Job: take the drive from a small pinion to the hollow input shaft of a strain-wave reducer, in the elbow of a robot. A cable tube passes through the middle.

- Pinion: module 1.5, 28 teeth, 20°, 13.5 mm wide, 63 mm from the shaft's axis. Its teeth reach from 11.5 mm on the floor's side of the shaft's end face to 2 mm on the reducer's side.
- The input shaft ends in a flat face, Ø42 outside and Ø29 inside, with six M3 threads, 4.5 mm deep, on a 35.5 mm circle. The Ø42 is 5.6 mm long.
- The cable tube, Ø25, turns slowly inside and must not be touched.
- The housing is a bore of Ø90. Its floor is 15.5 mm from the shaft's end face, and the screw heads (3 mm high) must fit in that too. On the other side, the reducer's fixed case begins 6 mm from that face.
- 2.8 N m at peak, both ways, up to 2500 rpm, in grease.
- 300 wheels a year.

A distance of 63 mm at module 1.5 asks for 84 teeth in all, so the wheel has 56. Its tips reach Ø87 and clear the housing by 1.5 mm. The tooth force is only 2.8 / 0.042 = 67 N. The steel, 16MnCr5, is case-hardened for wear at 2500 rpm. The wheel is turned and hobbed. Hardening warps it a little and the teeth run at 11 m/s, so both teeth and seat are ground afterwards.

The shaft has no shoulder to centre on, so the wheel takes its outside: a recess of Ø42.04, 2.5 mm deep. A grinding wheel can't cut its inner corner sharp: a rounding of 0.3 mm left there would hold the shaft's square edge, with its 0.02 mm of play, about 0.2 mm off the floor. So a groove is turned into the corner before hardening, 0.3 mm deep into both floor and wall, as one in the floor alone would leave the rounding on the wall. It takes 1 mm of the floor, which keeps it 0.57 mm from the screw holes, and 0.7 mm of the wall, of which 1.3 mm is left to centre the shaft. The bore is 29 mm, like the shaft's, and leaves 2 mm round the cable tube.

The body is 13 mm thick, with 10.5 under the screws. Its teeth meet the pinion's over 12.5 mm, and its rim stays 3.5 mm clear of the reducer's case. From the shaft's face, 10.5 of web and 3 of screw head make 13.5 of the 15.5 mm. The middle stays solid, as the screw holes leave only 1.6 mm to the bore.

The model, in build123d:

```python
"""The wheel on the reducer's input shaft. z = 0 is the face under the screw heads; the shaft's end face lies at z = 10.5, and the shaft runs up from there."""

import math
from collections import namedtuple
from build123d import *

FIT = 0.04  # play of a pilot in its bore
Thread = namedtuple("Thread", "pitch drill clear spot head key")
METRIC = {3: Thread(0.5, 2.5, 3.4, 6.5, 5.5, 2.5), 4: Thread(0.7, 3.3, 4.5, 8, 7, 3), 5: Thread(0.8, 4.2, 5.5, 10, 8.5, 4), 6: Thread(1, 5, 6.6, 11, 10, 5),
          8: Thread(1.25, 6.8, 9, 15, 13, 6), 10: Thread(1.5, 8.5, 11, 18, 16, 8), 12: Thread(1.75, 10.2, 13.5, 20, 18, 10), 16: Thread(2, 14, 18, 26, 24, 14)}
Gear = namedtuple("Gear", "module teeth")
J4_WHEEL = Gear(1.5, 56)
BACKLASH = 0.06


def top(z, x=0, y=0):
    return Plane((x, y, z), (1, 0, 0), (0, 0, 1))


def under(z, x=0, y=0):
    return Plane((x, y, z), (1, 0, 0), (0, 0, -1))


def polar(r, angle):
    return r * math.cos(math.radians(angle)), r * math.sin(math.radians(angle))


def ring(pcd, count, start=0):
    return [polar(pcd / 2, start + 360 * k / count) for k in range(count)]


def on(plane, spots):
    return [plane.from_local_coords(Vector(*spot)) for spot in spots]


def places(plane, points):
    """Where the points fall on the plane, each as a place that looks the plane's way."""
    return [plane.location * Pos(p.X, p.Y) for p in (plane.to_local_coords(Vector(q)) for q in points)]


def outline(points, r=0):
    """A polygon with round corners; a third number gives a corner its own radius."""
    edges, ends = [], []
    for before, here, after in zip([points[-1], *points], points, [*points[1:], points[0]]):
        p, radius = Vector(*here[:2]), here[2] if len(here) > 2 else r
        u, v = (Vector(*before[:2]) - p).normalized(), (Vector(*after[:2]) - p).normalized()
        half = math.radians(u.get_angle(v)) / 2
        ends.append((p + u * (radius / math.tan(half)), p + v * (radius / math.tan(half))))
        if radius:
            edges.append(Edge.make_three_point_arc(ends[-1][0], p + (u + v).normalized() * (radius / math.sin(half) - radius), ends[-1][1]))
    edges += [Edge.make_line(a[1], b[0]) for a, b in zip(ends, [*ends[1:], ends[0]]) if (a[1] - b[0]).length > 1e-6]
    return upright(Face(Wire(edges)))


def upright(face):
    return face if face.normal_at().Z > 0 else -face


def disc(d, at=(0, 0)):
    return Face(Wire.make_circle(d / 2, top(0, *at)))


def prism(plane, face, low, high, draft=0):
    """The face carried along the plane's normal; with draft it narrows as it rises from low."""
    base, way = face.moved(Pos(0, 0, low)), Vector(0, 0, high - low)
    solid = Solid.extrude_taper(base if high > low else -base, way, draft) if draft else Solid.extrude(base, way)
    return solid.moved(plane.location)


def spun(plane, profile, r=0):
    """A profile of (radius, height) or (radius, height, corner radius), revolved about the plane's normal."""
    return Solid.revolve(Plane.XZ * outline(profile, r), 360, Axis.Z).moved(plane.location)


def cut(*shapes):
    add(list(shapes), mode=Mode.SUBTRACT)


def drilled(plane, points, m, depth, sunk=0, spot=None):
    """Clearance holes for screws whose heads bear on the plane; sunk: how high the counterbore rises."""
    r, s = METRIC[m].clear / 2, (spot or METRIC[m].spot) / 2
    hole = spun(Plane.XY, [(0, -depth - 0.5 - 0.364 * r), (r, -depth - 0.5), *([(r, 0), (s, 0), (s, sunk), (0, sunk)] if sunk else [(r, 1), (0, 1)])])
    cut(*[hole.moved(place) for place in places(plane, points)])


def turned(plane, outside, inside):
    """A turned body: both profiles are (diameter, height), from the lower end to the upper."""
    add(spun(plane, [(d / 2, h) for d, h in outside + inside[::-1]]))


def gear_outline(gear):
    """Involute teeth, 20 degrees, with a tooth on +X."""
    pitch, angle = gear.module * gear.teeth / 2, math.radians(20)
    base, tip, root = pitch * math.cos(angle), pitch + gear.module, pitch - 1.25 * gear.module
    involute = lambda r: math.tan(a := math.acos(min(base / r, 1))) - a
    half = lambda r: math.degrees((math.pi * gear.module / 2 - BACKLASH) / (2 * pitch) + involute(pitch) - involute(r))
    start = max(base, root)
    radii = [start + (tip - start) * f for f in (0, 0.15, 0.4, 0.7, 1)]
    edges, step = [], 360 / gear.teeth
    for k in range(gear.teeth):
        at = lambda r, turn: Vector(*polar(r, k * step + turn))
        edges += [Edge.make_spline([at(r, side * half(r)) for r in radii]) for side in (-1, 1)]
        edges += [Edge.make_line(at(root, side * half(root)), at(start, side * half(root))) for side in (-1, 1) if start > root]
        edges += [Edge.make_three_point_arc(at(tip, -half(tip)), at(tip, 0), at(tip, half(tip))),
                  Edge.make_three_point_arc(at(root, half(root)), at(root, step / 2), at(root, step - half(root)))]
    return upright(Face(Wire(edges)))


def tip_d(gear):
    return gear.module * (gear.teeth + 2)


def toothed(gear, low, high):
    cut(prism(Plane.XY, Face(disc(tip_d(gear) + 4).outer_wire(), [gear_outline(gear).outer_wire()]), low, high))


J4_GEAR_T = 13
J4_INPUT_D = 42
J4_WHEEL_HOLES = ring(35.5, 6)
J4_WHEEL_WEB = 10.5
RUN_OUT = 0.3  # depth of the groove in the recess's corner, into floor and wall, for the grinding wheel

d, t, seat = tip_d(J4_WHEEL), J4_GEAR_T, J4_INPUT_D + FIT
with BuildPart() as wheel:
    turned(Plane.XY, [(d - 1.2, 0), (d, 0.6), (d, t - 0.6), (d - 1.2, t)],
           [(29, 0), (29, J4_WHEEL_WEB), (seat - 2, J4_WHEEL_WEB), (seat + 2 * RUN_OUT, J4_WHEEL_WEB - RUN_OUT), (seat, J4_WHEEL_WEB + 0.7),
            (seat, t - 0.5), (J4_INPUT_D + 1, t)])
    drilled(under(0), on(Plane.XY, J4_WHEEL_HOLES), 3, J4_WHEEL_WEB)
    toothed(J4_WHEEL, 0, t)

result = wheel.part
```
